In a fused plug, current must pass through the plastic floor of the fuse chamber, from a spring clip inside to a copper strip behind.

- The floor is 1.5 mm thick and is moulded round this part.
- Inside: a bronze clip, 0.4 mm thick with a 2.3 mm hole, on a flat 4 mm wide.
- Behind: a copper strip, 0.6 mm thick with a 2.3 mm hole.
- Both are fixed after the floor is moulded, without solder, and neither joint may squeeze or rest on the plastic.
- The fuse lies 3 mm above the clip's seat, and nothing may touch it.
- 13 A continuous; allow a 15 N pull toward the fuse at each fuse change.
- Two in each plug: 400,000 a year.

Plastic caught in a current joint creeps and lets it loosen. I therefore run solid brass through the floor: a collar 4 mm across and 1.9 mm long, which stands 0.2 mm proud on both sides. Clip and strip sit on its end faces, and neither touches the floor.

Each end has a hollow tail, 2.2 mm across, 2 mm long, with a 1.3 mm bore. Rolled over, it swells to fill the 2.3 mm hole and makes a head 3.5 mm across. The head over the clip is under 0.5 mm high, well clear of the fuse. While one end is set, the anvil bears on the other, so the floor takes no force.

The tail's ring has 2.5 mm², or 5 A a mm² at 13 A, and the shoulder carries current too. The collar is smooth: the strips on both sides keep it from moving more than 0.2 mm along its axis. It is headed from wire, with no cutting.

CAD program (FreeCAD, mm):

```python
"""Clip rivet. Its collar is moulded into the chamber's floor. The clip is riveted on one shoulder, a strip on the other."""

import FreeCAD as App
import Part
from FreeCAD import Vector

STRIP_T = 0.6
FLOOR = 1.5
CLIP_T = 0.4
TAIL_D, TAIL_BORE, TAIL_L, RIVET_HOLE, SET_HEAD_D, COLLAR_D = 2.2, 1.3, 2, 2.3, 3.5, 4
PROUD = 0.2  # of each shoulder over the floor, so that no plastic is clamped
COLLAR_L = FLOOR + 2 * PROUD
DOWN = Vector(0, 0, -1)


def rivet_tail(grip, riveted):
    """A hollow tail from a shoulder at z = 0 down. Rolled over, it clamps a strip on that shoulder, metal to metal."""
    tail, hole, head = (d**2 - TAIL_BORE**2 for d in (TAIL_D, RIVET_HOLE, SET_HEAD_D))
    if riveted:
        head_t = (TAIL_L * tail - grip * hole) / head
        shank = Part.makeCylinder(RIVET_HOLE / 2, grip, Vector(0, 0, 0), DOWN)
        set_head = Part.makeCylinder(SET_HEAD_D / 2, head_t, Vector(0, 0, -grip), DOWN)
        bore = Part.makeCylinder(TAIL_BORE / 2, grip + head_t, Vector(0, 0, 0), DOWN)
        return shank.fuse(set_head).cut(bore)
    shank = Part.makeCylinder(TAIL_D / 2, TAIL_L, Vector(0, 0, 0), DOWN)
    return shank.cut(Part.makeCylinder(TAIL_BORE / 2, TAIL_L, Vector(0, 0, 0), DOWN))


riveted = True

collar = Part.makeCylinder(COLLAR_D / 2, COLLAR_L, Vector(0, 0, 0), DOWN)
clip_tail = rivet_tail(CLIP_T, riveted).rotated(Vector(0, 0, 0), Vector(1, 0, 0), 180)
strip_tail = rivet_tail(STRIP_T, riveted).translated(Vector(0, 0, -COLLAR_L))

result = collar.multiFuse([clip_tail, strip_tail]).removeSplitter()
Part.show(result)
```
